200,000 a year: the outer half of a wheel gearbox, two per robot vacuum. One part must serve left and right.

Datum: motor axis at the origin, x toward the wheel axle at x 50, z outward from the inner half's face. The halves meet at z 9; the inner outline has radii of 14.5 about the motor and 16.5 about the axle. Gears reach z 12.9, the largest with a radius of 12.85 about the axle. Three 2 mm pins at x 9.5, 21 and 34.5 end at z 15.2. The axle's bush is 6 outside, 3 long, from z 13.1. Dowels, 2.2 x 4.5, stand at (12, 12) and (59.2, -13.1), with y reversed on the other side. Screws of 2.2 x 12 enter the inner half at (-10, 0) and (39.5, ±12.7).

A fixed wall at z 17.5 limits outward play as the arm swings. Loads: up to about 30 N on the bush; 28 N of tooth force beside the last pin. Grease, dust.

To serve both sides, the case has four dowel holes and uses two at a time. The hole near the axle is round and locates the halves. The far one is a slot 0.4 longer than wide, so unequal shrinkage cannot force the joint.

The pins' ends also stand in slots, 2.04 x 2.24, with the long way along the arm. Tooth force acts mainly across the arm, where the fit is close. If the last pin's end took all 28 N over about 1.8 mm, that would be 8 MPa, which ABS can bear.

The shell is injection moulded with 1.6 mm walls and closes at z 16.5. The bush is pressed into a 5.97 bore in a 9 mm boss. Screw heads sink 1.9 deep, so nothing catches on the wall. Two 9 mm pads stand 0.7 proud, at the motor and the axle. They alone rub on the wall, with about 0.3 of play.

The model, in FreeCAD:

```python
"""Outer case."""

import math
import FreeCAD as App
import Part
from FreeCAD import Vector

SIDES = (1, -1)  # left, right
DRAFT = 0.6
COVE = 0.9
BOSS = {2.2: 4.6, 2.6: 5.4, 2.9: 6.0}
LEAD_IN = 0.3  # chamfer of bores that take a pin, shaft or bush
MODULE = 0.5
PINION_TEETH = 12
WHEEL_TRAIN = (26, 34, 42, 50)
GEAR_LENGTH = 9.5
GEAR_Z = 3.4  # above the inner half's face, which is z 0
CASE_WALL = 1.6
PIN_D, PIN_Z, GRIP = 2.0, 1.2, 0.03  # grip: of the moulded bore on the pressed bush
DOWEL_D, DOWEL_L, DOWEL_PLAY = 2.2, 4.5, 0.1  # moulded pilots: they meet their holes before the pins and shafts do
DOWEL_SLIP, PIN_SLIP = 0.4, 0.2  # the gear cases' slots for the far dowel and the pins' ends are so much longer than wide
CENTRES = [MODULE * (PINION_TEETH + teeth) / 2 for teeth in WHEEL_TRAIN]
STATIONS = [sum(CENTRES[:k + 1]) for k in range(4)]
ARM_LENGTH = STATIONS[-1]
CASE_SPLIT = 9.0
CASE_DEPTH = 16.5
CASE_NOSE_R, CASE_TAIL_R = 14.5, 16.5
CASE_SCREWS = [(-10, 0), (39.5, 12.7), (39.5, -12.7)]
CASE_BULGE_R, CASE_BULGE_ANGLE = 16.0, 55.0  # bosses that stand out of the case's tail
AXLE_TIP_D = 3.0
OUTER_BUSH = (AXLE_TIP_D, 6.0, 3.0)


def sin(degrees):
    return math.sin(math.radians(degrees))


def cos(degrees):
    return math.cos(math.radians(degrees))


def tan(degrees):
    return math.tan(math.radians(degrees))


def discs(d, spots, start, end, draft=DRAFT):
    """Round prisms from start to end in z, d wide at start and narrowing by draft."""
    height = abs(end - start)
    way = Vector(0, 0, end - start)
    if not draft:
        return [Part.makeCylinder(d / 2, height, Vector(x, y, start), way) for x, y in spots]
    return [Part.makeCone(d / 2, d / 2 - height * tan(draft), height, Vector(x, y, start), way) for x, y in spots]


def belt(circles, z):
    """The outline drawn tight round circles (x, y, r), given anticlockwise."""
    normals = [math.degrees(math.atan2(b[1] - a[1], b[0] - a[0]) - math.acos((a[2] - b[2]) / math.dist(a[:2], b[:2])))
               for a, b in zip(circles, circles[1:] + circles[:1])]
    arcs = []
    for k, (x, y, r) in enumerate(circles):
        sweep = (normals[k] - normals[k - 1]) % 360
        arcs.append([Vector(x + r * cos(angle), y + r * sin(angle), z)
                     for angle in (normals[k - 1], normals[k - 1] + sweep / 2, normals[k - 1] + sweep)])
    edges = []
    for arc, following in zip(arcs, arcs[1:] + arcs[:1]):
        edges.append(Part.Arc(*arc).toShape())
        edges.append(Part.LineSegment(arc[2], following[0]).toShape())
    return Part.Wire(edges)


def prism(circles, start, end, draft=DRAFT):
    """The belt round circles, drawn at start, extruded to end and narrowing by draft."""
    outline = belt(circles, start)
    if not draft:
        return Part.Face(outline).extrude(Vector(0, 0, end - start))
    inset = abs(end - start) * tan(draft)
    return Part.makeLoft([outline, belt([(x, y, r - inset) for x, y, r in circles], end)], True, True)


def slots(d, slip, spots, toward, start, end, draft=DRAFT):
    """Slots d wide and slip longer, which all point at one place."""
    solids = []
    for x, y in spots:
        angle = math.degrees(math.atan2(toward[1] - y, toward[0] - x))
        u, v = slip / 2 * cos(angle), slip / 2 * sin(angle)
        solids.append(prism([(x - u, y - v, d / 2), (x + u, y + v, d / 2)], start, end, draft))
    return solids


def lead_ins(d, spots, mouth, *slot):
    """Chamfers on bores, or on slots (slip, toward), that start at mouth and run up."""
    wide = d + 2 * LEAD_IN + 0.2
    start, end = mouth - 0.1, mouth + LEAD_IN + 0.1
    return slots(wide, slot[0], spots, slot[1], start, end, 45) if slot else discs(wide, spots, start, end, 45)


GEAR_TOP = GEAR_Z + GEAR_LENGTH


def case_outline(inset):
    return [(0, 0, CASE_NOSE_R - inset), (ARM_LENGTH, 0, CASE_TAIL_R - inset)]


GEAR_PINS = [(u, 0) for u in STATIONS[:-1]]
AXLE_SPOT = [(ARM_LENGTH, 0)]
DOWEL_BOSSES = [(u, side * v) for u, v in ((12, 12), (ARM_LENGTH + CASE_BULGE_R * cos(CASE_BULGE_ANGLE), CASE_BULGE_R * sin(CASE_BULGE_ANGLE))) for side in SIDES]
CASE_DOWELS = DOWEL_BOSSES[::3]  # two, across a diagonal; the outer case has four holes, to serve both sides


def edges_at(shape, z):
    return [e for e in shape.Edges if abs(e.CenterOfMass.z - z) < 0.001]


def case_shell(face):
    """One half of the case, from the joint to its outer face, with the dowels' bosses."""
    shell = prism(case_outline(0), CASE_SPLIT, face)
    shell = shell.makeChamfer(0.5, edges_at(shell, face))
    shell = shell.fuse(discs(BOSS[2.2], DOWEL_BOSSES, CASE_SPLIT, face - 0.7)).removeSplitter()
    mouth, floor = CASE_SPLIT - 0.1, face - CASE_WALL
    room = prism(case_outline(CASE_WALL), mouth, floor)
    room = room.makeFillet(COVE, edges_at(room, floor))
    room = room.cut(discs(BOSS[2.2], DOWEL_BOSSES, mouth, floor + 0.1, -DRAFT))
    return shell.cut(room)


CASE_SEAT = CASE_DEPTH - 1.9

case = case_shell(CASE_DEPTH)
root = CASE_DEPTH - 1
case = case.fuse(discs(4.8, GEAR_PINS, root, GEAR_TOP + 0.2, 0) + discs(9, AXLE_SPOT, root, GEAR_TOP + 0.2, 0)).removeSplitter()

# the rib between the nose's screw boss and the wall
foot = 1.5 - (root - CASE_SPLIT) * tan(2)
rib = Part.Face(Part.makePolygon([
    Vector(-13.5, -1.5, root),
    Vector(-13.5, 1.5, root),
    Vector(-13.5, foot, CASE_SPLIT),
    Vector(-13.5, -foot, CASE_SPLIT),
    Vector(-13.5, -1.5, root),
])).extrude(Vector(2.5, 0, 0))
case = case.fuse(discs(BOSS[2.2] + 0.6, CASE_SCREWS, root, CASE_SPLIT, 2) + [rib]).removeSplitter()

within = prism(case_outline(0.6), GEAR_TOP, CASE_DEPTH, 0)
case = case.fuse([disc.common(within) for disc in discs(6.8, CASE_SCREWS, root, GEAR_TOP + 0.4, 0)]).removeSplitter()
case = case.fuse(discs(9, [(0, 0)] + AXLE_SPOT, root, CASE_DEPTH + 0.7, 0)).removeSplitter()  # slide on the wheel house's wall

_, bush_d, bush_l = OUTER_BUSH
case = case.cut(discs(bush_d - GRIP, AXLE_SPOT, GEAR_TOP, GEAR_TOP + 0.2 + bush_l, 0))
case = case.cut(lead_ins(bush_d - GRIP, AXLE_SPOT, GEAR_TOP + 0.2))
# the dowel beside the axle locates the halves; the far one and the pins stand in slots, which hold them across the train
case = case.cut(slots(PIN_D + 0.04, PIN_SLIP, GEAR_PINS, (0, 0), GEAR_TOP, PIN_Z + 14.2, 0))
case = case.cut(lead_ins(PIN_D + 0.04, GEAR_PINS, GEAR_TOP + 0.2, PIN_SLIP, (0, 0)))
for far, near in (CASE_DOWELS, DOWEL_BOSSES[1:3]):
    start, end = CASE_SPLIT - 0.1, CASE_SPLIT + DOWEL_L + 0.5
    case = case.cut(discs(DOWEL_D + DOWEL_PLAY, [near], start, end) + slots(DOWEL_D + DOWEL_PLAY, DOWEL_SLIP, [far], near, start, end))
    case = case.cut(lead_ins(DOWEL_D + DOWEL_PLAY, [near], CASE_SPLIT))
    case = case.cut(lead_ins(DOWEL_D + DOWEL_PLAY, [far], CASE_SPLIT, DOWEL_SLIP, near))
case = case.cut(discs(4.6, CASE_SCREWS, CASE_DEPTH + 0.1, CASE_SEAT, 2))
case = case.cut(discs(2.7, CASE_SCREWS, CASE_SEAT + 0.1, CASE_SPLIT - 1, 1.5))

result = case.removeSplitter()
Part.show(result)
```
